Join a screw's flanged nut to the carriage that it drives. The machine has two such vertical slides; we build 30 machines, so 60 blocks a year.

Take the screw axis as x = y = 0, with y toward the slide's bed and z = 0 at the lower end of the nut's body.

The nut's body is 27.96 mm in diameter and 30 mm long. Above it sits a flange, 48 mm across with flats at y = ±20, with four 5.5 mm holes at 45° on a 38 mm circle. The carriage has a channel 54 mm wide with its floor at y = -20; four M5 screws come through that floor at x = ±20.5, z = 7 and 23. The bed's face is at y = 22 and must not be touched.

Force along the screw is 800 N either way, and 6,100 N for a moment if the drive's torque limit is lost. On one slide the underside also lands on a rubber ring, 42 x 27 mm.

A plain rectangular block does the job, milled from 6061-T6 bar and anodised. It measures 52 x 39 x 30 mm: 1 mm clear of the channel on each side, 3 mm clear of the bed, and as high as the nut's body, which leaves a flat underside for the rubber ring.

As sold, the nut's flange has no such room in front: its flat ends level with the block's front face, on the channel's floor. The play in its holes lets it turn until a corner stands 0.17 mm proud, which would hold the block off the carriage. No shape of the block can move that flat, so the screws' designer is asked to order each nut with 0.5 mm taken off it. Even with the nut turned as far as its holes let it, the corner then stays 0.3 mm clear of the floor.

A 28 mm bore, with a 0.5 mm lead-in, locates the nut. Four M5 threads, 12 mm deep, take its flange. The flange sits on top, so lifting pulls on these screws: 6,100 N / 4 = 1.5 kN each, or 107 MPa on 14.2 mm².

Four more M5 threads, 10 mm deep, enter the front face. The force acts 20 mm from that face and tries to tip the block. As it pivots on its upper or lower edge, each of the two far screws takes about 2.4 kN, or 170 MPa. With 107 MPa of shear that makes about 250 MPa, which a property class 70 stainless screw stands.

Bore, top face, flange threads and front face are cut in one set-up. The front face lies on the carriage, so this keeps the nut in line with its screw.

The model, in OpenSCAD:

```openscad
// Nut block.

$fn = 96;

NUT_D = 28;
NUT_PCD = 38;
NUT_FLAT = 20;
NUT_BLOCK_H = 30;
NUT_BLOCK_HOLES = [for (x = [-20.5, 20.5], z = [7, 23]) [x, z]];
LEAD_IN = 0.5;
PITCH = 0.8;  // M5
eps = 0.01;

// Cutters start at the origin and run along +z into the material.
module drill(d, depth) {
    translate([0, 0, -eps])
        cylinder(d = d, h = depth + eps);
}

// Blind threads; the core hole runs three pitches further.
module tap(d, depth) {
    drill(d, depth);
    drill(d - PITCH, depth + 3 * PITCH);
}

// The bore that takes the nut's body, with its lead-in.
module bored_seat(d, depth) {
    drill(d, depth);
    translate([0, 0, -eps])
        cylinder(r1 = d / 2 + LEAD_IN + eps, r2 = d / 2 - eps, h = LEAD_IN + 2 * eps);
}

difference() {
    translate([-26, -NUT_FLAT, 0])
        cube([52, 2 * NUT_FLAT - 1, NUT_BLOCK_H]);

    translate([0, 0, NUT_BLOCK_H])
        rotate([180, 0, 0])
            bored_seat(NUT_D, NUT_BLOCK_H + eps);

    for (angle = [45, 135, 225, 315])
        translate([NUT_PCD / 2 * cos(angle), NUT_PCD / 2 * sin(angle), NUT_BLOCK_H])
            rotate([180, 0, 0])
                tap(5, 12);

    for (p = NUT_BLOCK_HOLES)
        translate([p[0], -NUT_FLAT, p[1]])
            rotate([-90, 0, 0])
                tap(5, 10);
}
```
